Four 0.9 mm cores, lying side by side, leave a gripper's aluminium housing through its side, and pupils will bend and tug them. The way out is a notch 5.2 mm wide and 2.2 high, 5.95 mm deep from the outer face and closed underneath by a flat cover; in its ceiling, 3 mm in from the outer face, is a round pocket 4 mm across and 1.2 deep. The yearly need is 1,000, for dry indoor use.

The lead needs an anchor inside and a soft bend outside. One piece of TPE, moulded round the cores in a small two-plate mould, does both and grips each core along its length.

Inside is a block 5 mm wide that fills the notch's depth. It is 2.4 mm high in a 2.2 mm notch, so the cover squeezes it by 0.2 mm and it cannot rattle. A 3.9 mm peg on top stands in the pocket, so a tug is taken by the housing and not by the joints at the cores' ends.

Outside, a sleeve 3 mm long with 0.6 mm of rubber round the cores keeps them off the notch's metal edge and spreads the bend.

The model, in FreeCAD:

```python
"""Grommet. Moulded round the lead: a block with a peg, which the cover holds in the housing's notch, and a sleeve that eases the bend outside"""

import FreeCAD as App
import Part
from FreeCAD import Vector

WIDTH = 25
SCREW_X, POST_R = 8.75, 2.2  # cover screws and their posts
CORE_D = 0.9
NOTCH_H = 2.2
GROMMET_W, GROMMET_SQUEEZE, SLEEVE_L, SLEEVE_WALL = 5, 0.2, 3, 0.6
PEG_X, PEG_D, PEG_H, PEG_PLAY = 9.5, 4, 1.2, 0.1  # the pocket for the grommet's peg, which takes a pull on the lead
RIBBON_W = 4 * CORE_D


def slot(width, height, x, length):
    """A bar with round sides, width along y and height along z, that runs from x along +x"""
    r = height / 2
    s = width / 2 - r
    a, b = Vector(x, -s, -r), Vector(x, s, -r)
    c, d = Vector(x, s, r), Vector(x, -s, r)
    outline = Part.Wire([
        Part.LineSegment(a, b).toShape(),
        Part.Arc(b, Vector(x, s + r, 0), c).toShape(),
        Part.LineSegment(c, d).toShape(),
        Part.Arc(d, Vector(x, -s - r, 0), a).toShape(),
    ])
    return Part.Face(outline).extrude(Vector(length, 0, 0))


def ribbon(length):
    """The lead's four cores, side by side along y, drawn as one flat slot; the moulded rubber also fills the grooves between them"""
    return slot(RIBBON_W, CORE_D, -length / 2, length)


inside = WIDTH / 2 - SCREW_X + POST_R
block = Part.makeBox(inside, GROMMET_W, NOTCH_H + GROMMET_SQUEEZE, Vector(-inside, -GROMMET_W / 2, -NOTCH_H / 2))
peg = Part.makeCylinder((PEG_D - PEG_PLAY) / 2, NOTCH_H / 2 + PEG_H - PEG_PLAY, Vector(PEG_X - WIDTH / 2, 0, 0))
sleeve = slot(RIBBON_W + 2 * SLEEVE_WALL, CORE_D + 2 * SLEEVE_WALL, 0, SLEEVE_L)
grommet = block.multiFuse([peg, sleeve]).removeSplitter()
grommet = grommet.cut(ribbon(WIDTH)).removeSplitter()

result = grommet
Part.show(result)
```
